Closes a plastic wiring box that hangs under a blower's curved housing. Datum: the fan's middle, x along its axis, front at -y, z up.

- Box: at z = -36, x = -89 to 35 and y = -92 to -39.5, with 2 mm walls. The left side comes in to x = -81.5 at z = -47 and -81.2 at z = -53, the front to y = -90 and -89. Below that these two lean in by 1.5°, as the right and rear walls do all the way down. Its rim is level at z = -36 in front, then follows an arc of radius 89.3 mm about y = 4.5, z = -4. The housing has radius 87 mm about the same centre. Its left side is at x = -82, and the edge between the two is rounded to 12 mm.
- Front wall: two windows, 9 x 3 mm, at x = -32 and 20, z = -42 to -39.
- Housing bosses, 7.2 mm across, end at z = -82, at (-58, -51) and (15, -51). Screws of 3.5 mm come up through the box, whose seats end at z = -84.
- Capacitor: 28 mm across, from x = -73 to -18, axis at y = -72.4, z = -74.5; lies on the box's saddles at x = -68 and -26, and must not lift.
- A 6 mm cable comes down at (-81.3, -84.3) in a grommet for an 8 mm hole and a 2 mm wall. Inside, a clip on a 3.5 mm screw takes its pull.
- Flame-retardant; 100,000 a year.

The lid has to fill the space between a shaped rim and a curved housing, so I mould it in flame-retardant PP as a 2 mm skin that follows both, 0.3 mm clear of the housing.

A lip reaches 3 mm into the box and centres it. Two catches, 8 mm wide, snap into the front windows and hold that edge, because both screws are toward the rear. Around each housing boss the lid forms a deep socket with a 2 mm floor. The screw clamps this floor between box and boss, so it holds both pieces.

Two ribs reach down to the capacitor, cut to its curve with about 0.5 mm of play, and keep it from lifting.

The cable enters through a hood that rises to z = -24, with an 8 mm hole in a 2 mm roof for the grommet. Its front wall runs on up to z = -4 as a fin that shields the cable. A boss under the lid takes the clip's screw, so a pull on the cable stops there and doesn't reach the contacts.

The part in CadQuery (millimetres):

```python
"""Box lid."""

import math
import cadquery as cq

DRAFT = 0.6
FRONT_Y = -82.5
AXIS_Z = 91
SPIRAL_R = {-1: (87, 90), 1: (70, 107)}  # front and rear arc of the scroll (the blower's housing), in its lower (-1) and upper (1) half
PILOT_D = 2.7
CLEAR_D = 3.9
BOSS_R = 3.6
SKIN = 2
BOX_RIGHT, BOX_REAR, BOX_TOP, BOX_R, BOX_DRAFT = 35, -39.5, -36, 6, 1.5
BOX_ROWS = [(-53, -81.2, -89), (-47, -81.5, -90), (BOX_TOP, -89, -92), (BOX_TOP + SKIN, -89, -92)]  # height, left side, front
HOOD_AT, HOOD_R, HOOD_BORE, FIN_Z = (-81.3, -84.3, -24), 7.5, 5.7, -4  # middle of the hood's top
GROMMET_HOLE = 8
CLIP_AT = (-48, -82.3, -50.5)
LID_LIP, LIP_INSET, CATCHES, CATCH_W, CATCH_Z, BARB = 3, 4.8, (-32, 20), 8, -39, 0.6
BOX_SCREWS, BOX_SEAT = [(-58, -51), (15, -51)], -86
CAP_D, CAP_L, CAP_PLAY, CAP_AT, SADDLES = 28, 55, 0.3, (-73, -72.4, -74.5), (-68, -26)


def spread(height, taper):
    """How far a drafted wall leans over its height."""
    return height * math.tan(math.radians(taper))


def rounded(x, y, z, width, depth, radius):
    """A level rounded rectangle with its low corner at x, y."""
    middle = cq.Location((x + width / 2, y + depth / 2, z))
    return cq.Sketch().rect(width, depth).vertices().fillet(radius).moved(middle)


def turned(*points):
    """A section of (r, z) points, revolved about z."""
    return cq.Workplane("XZ").polyline(points).close().revolve(360, (0, 0, 0), (0, 1, 0))


def under_lid(rise):
    """All below the box's rim, which is level in front and then follows the scroll; or that far above it."""
    arc = SPIRAL_R[-1][0]
    scroll = (
        cq.Workplane("YZ", origin=(0, FRONT_Y + arc, arc - AXIS_Z))
        .circle(arc + 0.3 + SKIN - rise)
        .extrude(150, both=True)
    )
    return (
        cq.Workplane("YZ")
        .polyline([(-150, -150), (0, -150), (0, BOX_TOP + rise), (-150, BOX_TOP + rise)])
        .close()
        .extrude(150, both=True)
        .cut(scroll)
    )


def tub(inset):
    """The box's outside, or its room: near the rim it flares forward, and to the left for the cable."""
    sections = []
    for z, left, front in BOX_ROWS:
        less = 2 * inset + spread(BOX_TOP - z, BOX_DRAFT)
        sections.append((left + inset, front + inset, z, BOX_RIGHT - left - less, BOX_REAR - front - less, BOX_R - inset))
    # The drafted walls below the flare
    x, y, z, width, depth, radius = sections[0]
    deep = AXIS_Z + z - inset
    lean = spread(deep, BOX_DRAFT)
    floor = (x + lean, y + lean, z - deep, width - 2 * lean, depth - 2 * lean, radius - lean)
    return cq.Workplane().placeSketch(*(rounded(*section) for section in [floor, *sections])).loft(ruled=True)


def screw_cones(radius, start, end, taper):
    """A cone at each of the box's screws."""
    cone = cq.Solid.makeCone(radius, radius - spread(end - start, taper), end - start)
    return cq.Workplane(origin=(0, 0, start)).pushPoints(BOX_SCREWS).eachpoint(lambda loc: cone.moved(loc))


def capacitor_room():
    """Takes the largest can, which lies on the saddles."""
    x, y, z = CAP_AT
    return cq.Workplane("YZ", origin=(x, y, z + CAP_PLAY)).circle(CAP_D / 2 + CAP_PLAY).extrude(CAP_L)


def cable_way():
    """The room under the lid's hood, and the grommet's hole."""
    deep = HOOD_AT[2] - BOX_TOP + LID_LIP
    return turned(
        (0, 0), (0, -deep), (HOOD_BORE + 0.2, -deep), (HOOD_BORE, -SKIN), (GROMMET_HOLE / 2, -SKIN), (GROMMET_HOLE / 2, 0)
    ).translate(HOOD_AT)


top, left, front = BOX_ROWS[-1]
x, y = BOX_ROWS[0][1] + LIP_INSET, front + 2 * SKIN
width, depth = BOX_RIGHT - LIP_INSET - x, BOX_REAR - LIP_INSET - y
lean = spread(AXIS_Z, DRAFT)
lip_room = (
    cq.Workplane()
    .placeSketch(
        rounded(x - lean, y - lean, top - AXIS_Z, width + 2 * lean, depth + 2 * lean, 2 + lean),
        rounded(x, y, top, width, depth, 2),
    )
    .loft(ruled=True)
)
lip = (
    tub(SKIN + 0.15)
    .cut(under_lid(0).translate((0, 0, -LID_LIP)))
    .cut(lip_room)
    .cut(cq.Workplane(origin=HOOD_AT).box(3 * HOOD_R, 4 * HOOD_R, AXIS_Z))
)
# Catches, ramped both ways, hold the front rim
wall, back = front + SKIN + 0.55, front + 2 * SKIN + 0.3
catch = (
    cq.Workplane("YZ")
    .polyline([(back, top), (wall + 0.15, top), (wall + 0.15, CATCH_Z), (wall - BARB, CATCH_Z - 0.5), (wall - BARB, CATCH_Z - 1),
               (wall + 0.7, CATCH_Z - 2.8), (back - 0.1, CATCH_Z - 2.8)])
    .close()
    .extrude(CATCH_W / 2, both=True)
)
for x in CATCHES:
    lip = lip.union(catch.translate((x, 0, 0)))

# Hood for the cable's grommet; its front wall runs up as a fin that shields the cable
high, deep = FIN_Z - HOOD_AT[2], HOOD_AT[2] - BOX_TOP + LID_LIP
fin = (
    cq.Workplane("XZ", origin=(0, -2.5, 0))
    .polyline([(HOOD_R, 0), (3.5, high), (-3.5, high), (-HOOD_R, 0)])
    .close()
    .extrude(HOOD_R)
)
hood = (
    turned((HOOD_BORE, 0), (HOOD_R - 0.2, 0), (HOOD_R - 0.5, high), (HOOD_BORE + 0.25, high))
    .intersect(fin)
    .union(turned((0, -deep), (HOOD_R, -deep), (HOOD_R - 0.2, 0), (0, 0)))
    .translate(HOOD_AT)
)

lid = tub(0).cut(under_lid(0)).union(lip)
# Ribs that keep the capacitor in its saddles, and sockets for the scroll's bosses
lean = spread(22, 0.6)
for x in SADDLES:
    rib = (
        cq.Workplane(origin=(x, CAP_AT[1] + 7, BOX_TOP - 11))
        .rect(1.6, 9)
        .workplane(offset=-22)
        .rect(1.6 - 2 * lean, 9 - 2 * lean)
        .loft(ruled=True)
    )
    lid = lid.union(rib)
lid = (
    lid.cut(capacitor_room())
    .union(screw_cones(BOSS_R + SKIN, BOX_SEAT + SKIN, -60, -1))
    .cut(screw_cones(BOSS_R + 0.2, BOX_SEAT + 2 * SKIN, -60, -1))
    .cut(screw_cones(CLEAR_D / 2, BOX_SEAT + SKIN, BOX_SEAT + 2 * SKIN, 1))
)
# Boss for the cable's clip
boss = top - CLIP_AT[2]
clip_boss = turned(
    (PILOT_D / 2, 0), (BOSS_R, 0), (BOSS_R + 0.3, boss), (0, boss), (0, boss - 3), (PILOT_D / 2 - 0.13, boss - 3)
).translate(CLIP_AT)
lid = (
    lid.union(clip_boss)
    .intersect(under_lid(SKIN))
    .union(hood.cut(under_lid(0)))
    .cut(cable_way())
)

result = lid
```
